The sloping hood at the front of a robot is an open white shell, and this part closes its sides and underside, in full view of the reader, and carries it. From the robot's axis and the floor, the hood is 212 mm wide; its outer face rises at a radius of 280 mm, bends back by 36° between 1,000 and 1,106 mm height and runs 187 mm up the slope, with its rims 8 mm deep. Its two 9 mm bosses for 2.9 mm screws lie 150 mm up the slope and 65 mm to each side, ending 26 mm under the face's middle line. A roof plate at 1,030 mm offers M4 threads 236 mm ahead and 80 mm to each side; a round tray, 244 mm in radius at 1,025 mm height and 222 mm at its top at 1,060 mm, runs in below, over a drum of 245 mm radius, and is notched inside the hood, back to 214 mm ahead and 100 mm to each side; a neck support inside reaches back to 215 mm ahead, then leans with the slope. Sixty a year.

The shape bends, slopes and has to fit round a tray, so I print it in PA12 and paint it black; a mould would not pay at 60 a year.

It is a tub with 2.5 mm walls, 2.0 mm in the upright part of its back. Its sides follow the hood's outline and stop 0.2 mm short of the rims. Its back rises about 211 mm ahead of the axis, clear of the neck support, then follows the slope 54 mm under the middle line of the hood's face. The long lower edges are rounded to 9 mm, since the reader sees and touches them.

The outline of tray and drum is cut away with 0.6 mm of gap over the tray's top and round the drum, and 0.8 to 1.3 mm along the tray's slanted side, a little more at its rounded edges, so they fit closely without rubbing.

Two feet, 4 mm thick, are screwed to the roof plate. Two 11 mm sockets rise to the hood's bosses. Their screws go in from below through 7 mm bores and clamp on 3 mm floors, so no head shows on the white face.

The part in CadQuery (millimetres):

```python
"""Hood lining."""

import math
import cadquery as cq

BASE_R = 280
SHOULDER_T = 8
WAIST_R = BASE_R - SHOULDER_T
SPINE_HALF = 106
HOOD_Z, HOOD_BEND, HOOD_LEAN, HOOD_RUN = 1000, 180, 36, 187
HOOD_DEEP, HOOD_CORNER, HOOD_WALL, HOOD_EDGE = 54, 45, 2.5, 9
DRUM_R = 245
TRAY_Z = 1025
TRAY_TOP = 1060
TRAY_TOP_R = 222
FLOOR_UNDER = 120
FLOOR_T = 6
PLATE_T = 6
LOWER_POST_L, POST_L = 118, 137
FLOOR_Z = FLOOR_UNDER + FLOOR_T  # upper faces
SHELF_Z = FLOOR_Z + LOWER_POST_L + PLATE_T
DECK_Z = SHELF_Z + POST_L + PLATE_T
UPRIGHT_L = 631
ROOF_Z = DECK_Z + UPRIGHT_L + PLATE_T
CLEAR = {3: 3.4, 4: 4.5, 5: 5.5, 6: 6.6, 8: 9}
INNER_SCREW, HOOD_SCREW, HOOD_SPLIT = (-236, 80), (150, 65), 26


def sin(a):
    return math.sin(math.radians(a))


def cos(a):
    return math.cos(math.radians(a))


def both(*points):
    """Points and their twins on the other side of the robot."""
    return [(x, s * y) for x, y in points for s in (1, -1)]


def turned(*profile):
    """A body of revolution about z through (radius, z) points."""
    return cq.Workplane("XZ").polyline(profile).close().revolve(360, (0, 0), (0, 1))


HOOD_CENTRE = HOOD_BEND - BASE_R  # x of the axis that the hood bends about
LEAN = cq.Plane(
    origin=(HOOD_CENTRE - HOOD_BEND * cos(HOOD_LEAN), 0, HOOD_Z + HOOD_BEND * sin(HOOD_LEAN)),
    xDir=(sin(HOOD_LEAN), 0, cos(HOOD_LEAN)),
    normal=(-cos(HOOD_LEAN), 0, sin(HOOD_LEAN)),
)


def hood_section(r, lean):
    """The hood's section of radius r, leaning about the axis of the bend."""
    plane = cq.Plane(
        origin=(HOOD_CENTRE, 0, HOOD_Z),
        xDir=(cos(lean), 0, -sin(lean)),
        normal=(sin(lean), 0, cos(lean)),
    )
    inner = -BASE_R + 170 - HOOD_CENTRE
    outer = -math.sqrt(r**2 - 130**2) - HOOD_CENTRE
    return (
        cq.Workplane(plane)
        .moveTo(outer, -130)
        .lineTo(inner, -130)
        .lineTo(inner, 130)
        .lineTo(outer, 130)
        .threePointArc((-r - HOOD_CENTRE, 0), (outer, -130))
        .close()
    )


def hood_body(r):
    """The hood's section of radius r, carried round the bend and up the slope."""
    bend = hood_section(r, 0).revolve(HOOD_LEAN, (0, 0), (0, 1))
    return bend.union(hood_section(r, HOOD_LEAN).extrude(HOOD_RUN + 20))


def hood_outline(inset):
    """The hood as it is seen square to its slope."""
    return (
        cq.Workplane(LEAN)
        .moveTo(HOOD_RUN - inset - 250, 0)
        .rect(500, 2 * (SPINE_HALF - inset))
        .extrude(150, both=True)
        .edges(cq.selectors.ParallelDirSelector(LEAN.zDir))
        .fillet(HOOD_CORNER - inset)
    )


def under_hood(inset):
    """All that lies in front of the hood's underside."""
    foot = LEAN.toWorldCoords((-15, 0, inset - HOOD_DEEP))
    tip = foot + LEAN.xDir * (HOOD_RUN + 60)
    corners = [
        (-BASE_R - 10, HOOD_Z - inset),
        (foot.x, HOOD_Z - inset),
        (foot.x, foot.z),
        (tip.x, tip.z),
        (-BASE_R - 10, tip.z),
    ]
    return (
        cq.Workplane("XZ")
        .polyline(corners)
        .close()
        .extrude(150, both=True)
        .intersect(hood_outline(inset))
        .edges()
        .filter(
            lambda e: abs(LEAN.toLocalCoords(e.Center()).z + HOOD_DEEP - inset) < 0.01
            and e.Center().z > foot.z + 1
        )
        .fillet(HOOD_EDGE - inset)
    )


def slope_rods(d, z0, z1):
    """Rods square to the slope, at the hood's screws."""
    return (
        cq.Workplane(LEAN)
        .workplane(offset=z0)
        .pushPoints(both(HOOD_SCREW))
        .circle(d / 2)
        .extrude(z1 - z0)
    )


lining = under_hood(0).intersect(hood_body(WAIST_R - 0.2)).cut(under_hood(HOOD_WALL))
lining = lining.cut(
    turned(
        (0, HOOD_Z - 5),
        (DRUM_R + 0.6, HOOD_Z - 5),
        (DRUM_R + 0.6, TRAY_Z),
        (TRAY_TOP_R + 0.6, TRAY_TOP + 0.6),
        (0, TRAY_TOP + 0.6),
    )
)  # drum and tray

# feet on the roof plate and sockets for the hood's screws
x, y = INNER_SCREW
y0, y1 = y - 8, SPINE_HALF - 1
roof = cq.Workplane("XY", origin=(0, 0, ROOF_Z))
feet = roof.pushPoints(both((x, (y0 + y1) / 2))).rect(20, y1 - y0).extrude(4)
foot_holes = roof.pushPoints(both(INNER_SCREW)).circle(CLEAR[4] / 2).extrude(4)
lining = lining.union(feet).cut(foot_holes)

lining = (
    lining.union(slope_rods(11, 1 - HOOD_DEEP, -HOOD_SPLIT))
    .cut(slope_rods(7, -HOOD_DEEP, -HOOD_SPLIT - 3))
    .cut(slope_rods(3.4, -HOOD_DEEP, -HOOD_SPLIT))
)

result = lining
```
